When a mobile robot is dead, one person must free its wheel brake by hand and push it away. The brake has a cam ring that turns 18 degrees about the wheel's axis; its outer face is the datum, and its 16 mm wide arm has M4 threads 49 and 61 mm from the axis. The brake's body, 40 mm in radius, stands 9 mm outboard of that face. The turning hub's screw heads stand 8.3 mm outboard of that face, and the tyre has a radius of 75 mm. A guard round the wheel ends 95 mm behind the axis; its end wall begins 29 mm outboard of the datum and its side lies at 69 mm. The rear caster sweeps to 157 mm from the axis. From 71 mm behind the axis, the side of a catch tank lies 3 mm inboard of the datum. The hand reaches in behind the guard and may push with 100 N at the end of the grip. Indoor use, wet with disinfectant mist; 1,000 a year.

The hand is outboard and the cam inboard, so the lever runs to the rear beside the tyre and then turns outward behind the guard. One fold in laser-cut steel does this.

The flat arm lies on the cam and ends 118 mm from the axis, which leaves 19 mm between guard and grip. The grip rises 52 mm from the cam's face, so it stays within the guard's side.

The sheet is 4 mm thick. With a 2.2 mm screw head on it, about 2 mm remain to the turning hub screws, so thicker stock would soon rub. At 100 N on the grip's end the 16 mm wide arm bends over 55 mm with 32 MPa. The 50 mm offset twists it with about 70 MPa. Together that is some 125 MPa, against a yield of 235.

The grip's end corners are rounded to 5 mm, and the part is tumbled, since a bare hand meets it. Red powder coating makes it easy to find and keeps the mist off.

CAD program (build123d, mm):

```python
"""Release lever. About the wheel's axis: it runs to the rear beside the tyre, and its grip turns outward behind the guard.

y points to the rear and z outboard. z = 0 is the middle of the tyre; the datum, the cam's outer face, lies at z = -32.
"""

from build123d import *

CLEARANCE = {3: 3.4, 4: 4.5, 5: 5.5, 6: 6.6, 8: 9, 12: 12.5}
CAM_SPAN = (-36, -32)
RELEASE_SCREWS = [(0, 49), (0, 61)]
RELEASE_W, RELEASE_T, RELEASE_SPAN, RELEASE_GRIP = 16, 4, (42, 118), 52
BELOW = (Align.CENTER, Align.CENTER, Align.MAX)


def level(z):
    return Plane.XY.offset(z)


def holes(plane, points, d, depth):
    """Holes that go from the plane into the piece."""
    with Locations(plane), Locations(*points):
        Cylinder(d / 2, depth, align=BELOW, mode=Mode.SUBTRACT)


def bent(plane, points, t, radius=None):
    """The section of a folded sheet. The points follow one skin; the metal lies to their left."""
    line = [Vector(*p) for p in points]
    ways = [(b - a).normalized() for a, b in zip(line, line[1:])]
    left = [Vector(-w.Y, w.X) for w in ways]
    other = [p + (m + n) * (t / (1 + m.dot(n))) for p, m, n in zip(line, left[:1] + left, left + left[-1:])]
    with BuildSketch(plane) as section:
        Polygon(*[(p.X, p.Y) for p in line + other[::-1]], align=None)
        for k in range(1, len(line) - 1):
            inner, outer = (other[k], line[k]) if ways[k - 1].cross(ways[k]).Z > 0 else (line[k], other[k])
            for corner, r in ((outer, (radius or t) + t), (inner, radius or t)):
                fillet(section.vertices().sort_by_distance(corner)[0], r)
    return section.sketch


(root, tip), face = RELEASE_SPAN, CAM_SPAN[1]
with BuildPart() as lever:
    extrude(bent(Plane.YZ, [(root, face), (tip, face), (tip, face + RELEASE_GRIP)], RELEASE_T), RELEASE_W / 2, both=True)
    fillet(lever.edges().filter_by(Axis.Y).group_by(Axis.Z)[-1], 5)
    holes(level(face + RELEASE_T), RELEASE_SCREWS, CLEARANCE[4], RELEASE_T)

result = lever.part
```
